Closing one side of a small oil-filled worm gearbox, this piece also carries one end of the wheel's hollow shaft; with two in each gearbox, 800 are needed a year. Distances run outward from the wheel's middle plane: the case has a 52 mm bore and a 76 mm face at 23 mm, under a 0.5 mm gasket; a bearing 37 mm outside and 7 mm wide starts at 17 mm; a 25 x 35 x 7 mm shaft seal ends at 33 mm; and the machine's mounting flange meets the cover at 31 mm, with a centring recess 46 mm across and 2.2 mm deep. On a 64 mm circle, M5 bolts pass at 0, 180, 240 and 300 degrees and M4 screws hold it to the case at 30, 150 and 270 degrees, while the bearing brings about 1,000 N radially and 500 N axially at peak.

Four diameters have to run true to one another: the spigot in the case, the bearing seat, the seal seat and the outer boss. All are turned in 6061-T6, and the holes are drilled afterwards.

The spigot is 51.96 mm, an easy fit in the 52 mm bore, and reaches in to 17 mm so that the bearing is supported over its full width. Between the 37 mm seat and the spigot 7.5 mm of wall remains, ample for 1,000 N.

Behind the bearing the bore narrows to 31 mm. That shoulder takes the axial load on the outer ring, with 0.1 mm of play so that the two covers do not squeeze the bearings. This play counts on a gasket that is 0.5 mm thick once clamped: card that gives 0.1 mm under the screws uses it all up, and soft card gives more. So the card must be chosen by its clamped thickness, to leave a gap of 0.45 to 0.5 mm between cover and case with the M4 screws and the M5 bolts all tight, as the bolts squeeze it too. The seal fits in a 35 mm seat from the outside and can be changed there.

A 45.96 mm boss stands 2 mm out and centres the gearbox on its mount. The M4 screws are countersunk, so the mounting face stays flat.

CAD program (OpenSCAD, mm):

```openscad
// Side cover.

$fn = 96;

M5_HOLE = 5.5;  // ISO 4762
FIT = 0.02;  // play of a pilot, off the shaft
END_FLOAT = 0.1;  // play that keeps the cover from loading its bearing
B6805 = [25, 37, 7];  // bore, outside diameter, width
HUB_BEARING = 17;
DRUM_D = 76;
DRUM_W = 46;
DRUM_BORE = 52;
GASKET_T = 0.5;
SIDE_FACE = 31;
SIDE_END = 33;
PILOT_D = 46;
LIP_D = 29;
BOLT_CIRCLE = 32;
THROUGH_BOLTS = [0, 180, 240, 300];
SIDE_SCREWS = [30, 150, 270];
HUB_SEAL = [25, 35, 7];  // bore, outside diameter, width
eps = 0.01;

module polar(radius, angles) {
    for (a = angles)
        rotate([0, 0, a]) translate([radius, 0, 0]) children();
}

module hole(d, depth) {
    translate([0, 0, -depth]) cylinder(d = d, h = depth + eps);
}

module lead_in(d, size = 0.5) {
    translate([0, 0, -size])
        cylinder(r1 = d / 2, r2 = d / 2 + size + eps, h = size + eps);
}

module countersunk_m4(through) {
    hole(4.5, through);
    lead_in(4.5, 2.25);
}

// Radius and height of the cover about Z.
module side_cover_profile() {
    pilot = DRUM_BORE / 2 - FIT;
    back = DRUM_W / 2 + GASKET_T;
    seat = B6805[1] / 2;
    seal = HUB_SEAL[1] / 2;
    boss = PILOT_D / 2 - FIT;
    floor_z = HUB_BEARING + B6805[2] + END_FLOAT;
    lip = LIP_D / 2 + 1;

    polygon([
        // outside, going up
        [pilot - 0.5, HUB_BEARING],
        [pilot, HUB_BEARING + 0.5],
        [pilot, back],
        [DRUM_D / 2, back],
        [DRUM_D / 2, SIDE_FACE - 1],
        [DRUM_D / 2 - 1, SIDE_FACE],
        [boss, SIDE_FACE],
        [boss, SIDE_END - 0.5],
        [boss - 0.5, SIDE_END],
        // inside, going down
        [seal + 0.4, SIDE_END],
        [seal, SIDE_END - 0.8],
        [seal, SIDE_END - HUB_SEAL[2]],
        [lip, SIDE_END - HUB_SEAL[2]],
        [lip, floor_z],
        [seat, floor_z],
        [seat, HUB_BEARING + 0.5],
        [seat + 0.5, HUB_BEARING]
    ]);
}

difference() {
    rotate_extrude($fn = 192) side_cover_profile();
    translate([0, 0, SIDE_FACE]) {
        polar(BOLT_CIRCLE, THROUGH_BOLTS)
            hole(M5_HOLE, SIDE_FACE - DRUM_W / 2);
        polar(BOLT_CIRCLE, SIDE_SCREWS)
            countersunk_m4(SIDE_FACE - DRUM_W / 2);
    }
}
```
